Join the tube of a drone's folding arm to its hinge. Datum: hinge axis, x outward, z up.

- Hinge: a 5.96 mm pin through a fixed nose, 32 mm wide over its bush flanges.
- The nose's flat end, at x = 6.5 and above z = 26, stops the arm when level. Below z = 23.5 the nose reaches x = 8, and under the pin it is rounded to 8.2 mm about the hinge axis.
- Tube: 25 mm outside, axis at z = 13, starting at x = 12.5, with a 3.2 mm hole in its +y side at x = 25. It may neither slip nor turn, and three wires enter it from the nose.
- A latch hook, 21 mm wide, pulls inward on a surface of radius 6 about x = 6.9, z = 36.3.
- Folded down 88.3 degrees, the arm is held by a sprung barb behind an edge at x = 55, z = -10, with 40 N.

The rotor lifts 88 N at x = 419. Outdoors, in spray. 12,000 a year.

88 N at 419 mm is 37 N m. The stop works about 31 mm above the pin, so the pin pulls with 1.2 kN. Two cheeks share it: 0.6 kN on a 6 mm hole in about 4 mm of metal is 25 MPa. A380 die casting suits that load and the yearly number, and it won't creep under clamp screws as plastic would.

Only the fits and holes are machined, among them the stop pad, the cheeks to 32.2 mm apart, and the latch's crown, which is measured from the pad because the two together decide how tightly the arm locks.

The tube sits 42.5 mm deep in a reamed bore. A slit below it, closed by two M3 screws 16 mm under the tube's axis, clamps it. The slit stops short of the flange, so the loaded end stays a closed ring. An M3 screw at x = 25 enters the tube's hole against turning. A way, 19.9 mm wide at its narrowest, leads the wires in, and the clamp's lugs end in a 2 mm tooth for the barb.

The model, in CadQuery:

```python
"""Tube socket."""

import math
import cadquery as cq

ARM_Z = 360
FOLD_Z = 347
CLEAR_M3 = 3.4
OUTSIDE_DRAFT, INSIDE_DRAFT = 1, 1.8  # degrees
STOP_X = 6.5
STOP_Z = 26
PIN_HOLE = 6
TUBE_D = 25
TUBE_UP = ARM_Z - FOLD_Z
FLANGE_IN, FLANGE_OUT, FLANGE_TOP, FLANGE_BOTTOM, FLANGE_HALF, CHEEK_INNER, CHEEK_BACK = 8.5, 12.2, 35.4, -11.5, 20.3, 16.1, -9.5
CHEEK_POCKET, CHEEK_POCKET_DEPTH = [(-5.5, 9), (6, 9), (6, 32), (-0.7, 32)], 1.3
TONGUE_HALF, TONGUE_SILL, TONGUE_TOP, CROWN_X, CROWN_Z, CROWN_R, SOCKET_STOCK = 11.5, 35, 38.3, 12.9, 36.3, 6, 0.5  # the tongue under the latch, with the milled crown for its hook
SOCKET_END, SOCKET_R, TUBE_START, WIRE_WAY_D = 55, 15.8, 12.5, 20.5
LUG_HALF, LUG_END, CLAMP_XS, CLAMP_Z, LOCATOR_X, LOCATOR_RIB = 10.5, 53, (37, 48), -3, 25, 2.2  # stout lugs, with their screws close under the tube and far from the flange
SLIT, SLIT_START, SLIT_R, LUG_TOP = (4, 6), 18, 1.9, 3  # the slit ends in a round, short of the flange
LUG_CORE_Y, LUG_CORE_Z, LUG_CORE_D, LUG_CORE_DEPTH, LUG_CORE_DRAFT = 6, -5, 5, 18, 2.3  # each lug is cored out from behind the flange
SOCKET_BLEND = (2.6, 0.6)  # between barrel and flange: at the sides, and above and below
TOOTH_H = 2
TOOTH_Z = (-10.2, -9.2)
MOUNT_DRAFT = 3


def slope(length, degrees):
    return length * math.tan(math.radians(degrees))


def outline(*corners):
    """A polygon through (x, y) or (x, y, corner radius)."""
    points = [c[:2] for c in corners]
    sketch = cq.Sketch().polygon([*points, points[0]])
    for x, y, radius in (c for c in corners if len(c) == 3):
        sketch = sketch.vertices(cq.selectors.NearestToPointSelector((x, y, 0))).fillet(radius).reset()
    return sketch


def mirrored(corners):
    """The right half of an outline, completed by its mirror image."""
    return [*corners, *[(-c[0], *c[1:]) for c in reversed(corners)]]


def socket_radius(x):
    return SOCKET_R - slope(x - FLANGE_OUT, OUTSIDE_DRAFT)


def turned(section):
    """A section revolved about the axis of the tube."""
    return cq.Workplane("XZ", origin=(0, 0, TUBE_UP)).placeSketch(section).revolve(360, (0, 0, 0), (1, 0, 0))


def socket_core():
    """The cored bore and the way for the wires."""
    mouth, deep = TUBE_D / 2 - 0.3, SOCKET_END - TUBE_START
    section = outline((FLANGE_IN, 0), (SOCKET_END, 0), (SOCKET_END, TUBE_D / 2 + 0.5), (SOCKET_END - 0.9, mouth), (TUBE_START + 0.5, mouth - slope(deep, 1.5)), (TUBE_START - 0.5, WIRE_WAY_D / 2), (FLANGE_IN, WIRE_WAY_D / 2 - 0.3))
    return turned(section)


def cheek_pocket(length):
    """The recess in the cheek at -y, from its floor outward."""
    return (
        cq.Workplane("XZ", origin=(0, CHEEK_POCKET_DEPTH - FLANGE_HALF, 0))
        .placeSketch(outline(*[(*corner, 1.8) for corner in CHEEK_POCKET]))
        .extrude(length, taper=-MOUNT_DRAFT)
    )


def socket_casting():
    """The tube socket as it leaves the die."""
    inward = cq.Plane(origin=(FLANGE_IN, 0, 0), xDir=(0, -1, 0), normal=(-1, 0, 0))
    behind = cq.Plane.named("YZ", origin=(FLANGE_IN, 0, 0))
    outward = cq.Plane.named("YZ", origin=(FLANGE_OUT, 0, 0))
    flange = outline(*mirrored([(FLANGE_HALF, FLANGE_BOTTOM, 2), (FLANGE_HALF, FLANGE_TOP, 2)]))
    cheek = outline((FLANGE_IN, FLANGE_BOTTOM), (CHEEK_BACK, -7.5, 7), (CHEEK_BACK, 2, 20), (-3, FLANGE_TOP - 1, 3), (FLANGE_IN, FLANGE_TOP + 0.5))
    pad = outline((FLANGE_IN, STOP_Z - 1.5), (STOP_X - SOCKET_STOCK, STOP_Z), (STOP_X - SOCKET_STOCK, 50), (FLANGE_IN, 50))
    tongue = outline(*mirrored([(TONGUE_HALF, TONGUE_SILL), (TONGUE_HALF, TONGUE_TOP, 1)]))
    deep, (low, high) = FLANGE_IN - CHEEK_BACK, TOOTH_Z

    socket = (
        cq.Workplane(inward).placeSketch(flange).extrude(deep, taper=OUTSIDE_DRAFT)
        .intersect(cq.Workplane("XZ").placeSketch(cheek).extrude(30, both=True))
    )

    # between the cheeks, with stock for the mill
    root = CHEEK_INNER - 0.9
    back = root + slope(deep, INSIDE_DRAFT)
    fork = (
        cq.Workplane("XY")
        .polyline([(CHEEK_BACK, -back), (FLANGE_IN, -root), (FLANGE_IN, root), (CHEEK_BACK, back)])
        .close()
        .extrude(60, both=True)
        .cut(cq.Workplane("XZ").placeSketch(pad).extrude(30, both=True))
    )
    pocket = cheek_pocket(2)
    socket = socket.cut(fork).cut(pocket).cut(pocket.mirror("XZ"))

    socket = (
        socket
        .union(cq.Workplane(behind).placeSketch(flange).extrude(FLANGE_OUT - FLANGE_IN, taper=OUTSIDE_DRAFT))
        .union(cq.Workplane(inward).placeSketch(tongue).extrude(FLANGE_IN - STOP_X + SOCKET_STOCK, taper=OUTSIDE_DRAFT))
        .union(cq.Workplane(behind).placeSketch(tongue).extrude(CROWN_X + SOCKET_STOCK - FLANGE_IN, taper=OUTSIDE_DRAFT))
    )
    barrel = outline((FLANGE_OUT, 0), (SOCKET_END, 0), (SOCKET_END, socket_radius(SOCKET_END), 1), (FLANGE_OUT, SOCKET_R))
    socket = socket.union(turned(barrel))

    # a blend, fullest at the sides, where the cheeks pull
    step = 3.2
    blend = (
        cq.Workplane("YZ", origin=(FLANGE_OUT, 0, TUBE_UP))
        .ellipse(SOCKET_R + SOCKET_BLEND[0], SOCKET_R + SOCKET_BLEND[1])
        .workplane(offset=step)
        .ellipse(SOCKET_R + SOCKET_BLEND[0] - step, SOCKET_R + SOCKET_BLEND[1] - step)
        .loft()
    )
    socket = socket.union(blend)

    # the clamp's lugs, with the tooth for the sprung barb
    lug = outline((FLANGE_OUT, FLANGE_BOTTOM + 0.1), (LUG_END + TOOTH_H - 1, low - 0.5), (LUG_END + TOOTH_H, low), (LUG_END + TOOTH_H, high), (LUG_END, high + TOOTH_H), (LUG_END, LUG_TOP), (FLANGE_OUT, LUG_TOP))
    lugs = (
        cq.Workplane(outward)
        .placeSketch(outline(*mirrored([(LUG_HALF, FLANGE_BOTTOM - 0.3, 1.5), (LUG_HALF, LUG_TOP)])))
        .extrude(LUG_END + TOOTH_H - FLANGE_OUT, taper=OUTSIDE_DRAFT)
        .intersect(cq.Workplane("XZ").placeSketch(lug).extrude(30, both=True))
    )
    socket = socket.union(lugs)

    rib = outline((TUBE_D / 2, TUBE_UP - 3.5), (SOCKET_R + LOCATOR_RIB, TUBE_UP - 3.5, 0.8), (SOCKET_R + LOCATOR_RIB, TUBE_UP + 3.5, 0.8), (TUBE_D / 2, TUBE_UP + 3.5))
    socket = socket.union(cq.Workplane(outward).placeSketch(rib).extrude(LOCATOR_X + 4 - FLANGE_OUT, taper=OUTSIDE_DRAFT))  # thread length and a flat seat for the locating screw

    socket = socket.cut(socket_core())
    lug_cores = (
        cq.Workplane(behind)
        .pushPoints([(-LUG_CORE_Y, LUG_CORE_Z), (LUG_CORE_Y, LUG_CORE_Z)])
        .circle(LUG_CORE_D / 2)
        .extrude(LUG_CORE_DEPTH, taper=LUG_CORE_DRAFT)
    )
    slit = outline((SLIT_START, -SLIT[0] / 2, SLIT_R), (SOCKET_END, -SLIT[1] / 2), (SOCKET_END, SLIT[1] / 2), (SLIT_START, SLIT[0] / 2, SLIT_R))
    return (
        socket
        .cut(lug_cores)
        .cut(cq.Workplane("XY", origin=(0, 0, FLANGE_BOTTOM)).placeSketch(slit).extrude(TUBE_UP - FLANGE_BOTTOM))
    )


socket = socket_casting()

# the pad is milled, and the cheeks to the bushes' flanges
socket = socket.cut(cq.Workplane("XY", origin=(STOP_X - 15, 0, TUBE_UP)).box(30, 2 * CHEEK_INNER, 60))

# the crown is milled, measured from the pad
crown = outline((CROWN_X, TONGUE_SILL - 0.5), (CROWN_X, CROWN_Z + CROWN_R, CROWN_R), (STOP_X, CROWN_Z + CROWN_R), (STOP_X, 50), (CROWN_X + 2, 50), (CROWN_X + 2, TONGUE_SILL - 0.5))
socket = socket.cut(cq.Workplane("XZ").placeSketch(crown).extrude(TONGUE_HALF + 1, both=True))

# drilled and reamed
bore = outline((TUBE_START - 0.3 * (TUBE_D - 0.5), 0), (SOCKET_END, 0), (SOCKET_END, TUBE_D / 2), (TUBE_START, TUBE_D / 2), (TUBE_START, TUBE_D / 2 - 0.25))
socket = socket.cut(turned(bore))

socket = socket.cut(cq.Workplane("XZ").circle(PIN_HOLE / 2).extrude(FLANGE_HALF, both=True))
for x in CLAMP_XS:
    socket = socket.cut(cq.Workplane("XZ", origin=(x, 0, CLAMP_Z)).circle(CLEAR_M3 / 2).extrude(LUG_HALF, both=True))

# M3; the screw keeps the tube from turning
socket = socket.cut(cq.Workplane("XZ", origin=(LOCATOR_X, 0, TUBE_UP)).circle(1.5).extrude(-(SOCKET_R + LOCATOR_RIB)))

result = socket
```
